Diagonal braces stop a floor-standing conveyor from swaying lengthwise. This part joins the top of one brace to the underside of a side rail.

- The rail's flat underside has two 11 mm holes for M10 bolts, 57.2 mm apart along the rail.
- The brace is a 3 mm angle. Its inner face stands upright, parallel to the rail, 21.9 mm outward from the line of those holes. One M10 bolt holds it, midway between them and 28.5 mm below the rail.
- The brace rises at 54 degrees and pushes or pulls with up to 2.5 kN.
- The part must not turn on the rail.
- Dry indoor use, 800 a year.

One horizontal face and one upright face make an angle. I laser cut it from S235, fold it, drill it and powder coat it. It is 88.9 mm long, with a 44.5 mm top leg and a 50.8 mm hanging leg. Two 11 mm holes in the top leg keep it from turning, and one in the hanging leg takes the brace.

A pull is the worst case. Its vertical part is 2.5 × sin 54° = 2.0 kN, acting in the middle of the brace's sheet, 23.4 mm from the rail bolts. That bends the top leg with 47 N m. The two bolts don't share it evenly: the brace's line, carried on upward, meets the rail 28.5 / tan 54° = 20.7 mm from the middle, so the bolt on that side takes (28.6 + 20.7) / 57.2 = 86%, and its half of the leg 41 N m. Beside the hole 33.5 mm of that half's width is left, so 5.7 mm sheet reaches about 225 MPa, against a yield of 235. That holds, with little to spare. Sheet of 4 mm would reach 457 MPa and bend.

CAD program (FreeCAD, mm):

```python
"""Brace bracket. Two bolts in the rail keep it from turning under the brace's thrust."""

import math
import FreeCAD as App
import Part
from FreeCAD import Vector

IN = 25.4
RAIL_T = 5.7  # 4 gauge
FORM_T = 4
CLEAR = {4: 4.5, 5: 5.5, 6: 6.6, 8: 9, 10: 11, 12: 13.5, 20: 22}
WASHER = {6: (6.4, 12, 1.6), 8: (8.4, 15, 1.6), 10: (10.5, 20, 2), 12: (13, 24, 2.5), 20: (21, 37, 3)}  # bore, outside, thickness
BETWEEN_RAILS = 49 * IN
WEB_X = BETWEEN_RAILS / 2
FLANGE = 1.5 * IN
EDGE_X = WEB_X + FLANGE
BOLT_X = EDGE_X - 0.625 * IN
BED_Z = 31.75 * IN
SUPPORT_X = EDGE_X
SLOT_Z = 69
PIVOT_FLANGE = 1.75 * IN
BRACE_L = 36 * IN
BRACE_ANGLE = 54
BRACE_PITCH = 1.5 * IN
BRACE_SPAN = BRACE_L - BRACE_PITCH
BRACE_TOP_Z = SLOT_Z + BRACE_SPAN * math.sin(math.radians(BRACE_ANGLE))
BRACE_X = SUPPORT_X + FORM_T + WASHER[10][2]  # at its lower end the brace lies outside the conveyor's floor leg, with a washer between; here it lies straight against the bracket
CLIP_W, CLIP_H, CLIP_BOLT_X, CLIP_PITCH = 3.5 * IN, 2 * IN, BRACE_X - BOLT_X, 2.25 * IN  # brace bracket


def angle_section(across, up, t, radius):
    """A formed angle: its heel at the origin, one leg along +x, the other along y (down if negative)."""
    side = math.copysign(1, up)
    outer = radius + t
    inner_mid = outer - radius * math.sqrt(0.5)
    outer_mid = outer - outer * math.sqrt(0.5)

    def point(x, y):
        return Vector(x, side * y, 0)

    edges = [
        Part.LineSegment(point(outer, 0), point(across, 0)),
        Part.LineSegment(point(across, 0), point(across, t)),
        Part.LineSegment(point(across, t), point(outer, t)),
        Part.Arc(point(outer, t), point(inner_mid, inner_mid), point(t, outer)),
        Part.LineSegment(point(t, outer), point(t, abs(up))),
        Part.LineSegment(point(t, abs(up)), point(0, abs(up))),
        Part.LineSegment(point(0, abs(up)), point(0, outer)),
        Part.Arc(point(0, outer), point(outer_mid, outer_mid), point(outer, 0)),
    ]
    return Part.Face(Part.Wire([e.toShape() for e in edges]))


section = angle_section(PIVOT_FLANGE, -CLIP_H, RAIL_T, RAIL_T)
section = section.rotated(Vector(0, 0, 0), Vector(1, 0, 0), 90)
part = section.translated(Vector(0, -CLIP_W / 2, 0)).extrude(Vector(0, CLIP_W, 0))

holes = [
    Part.makeCylinder(CLEAR[10] / 2, 2 * CLIP_H, Vector(CLIP_BOLT_X, y, -CLIP_H))
    for y in (-CLIP_PITCH / 2, CLIP_PITCH / 2)
]
holes.append(
    Part.makeCylinder(
        CLEAR[10] / 2, 2 * PIVOT_FLANGE, Vector(-PIVOT_FLANGE, 0, BRACE_TOP_Z - BED_Z), Vector(1, 0, 0)
    )
)

result = part.cut(holes)
Part.show(result)
```
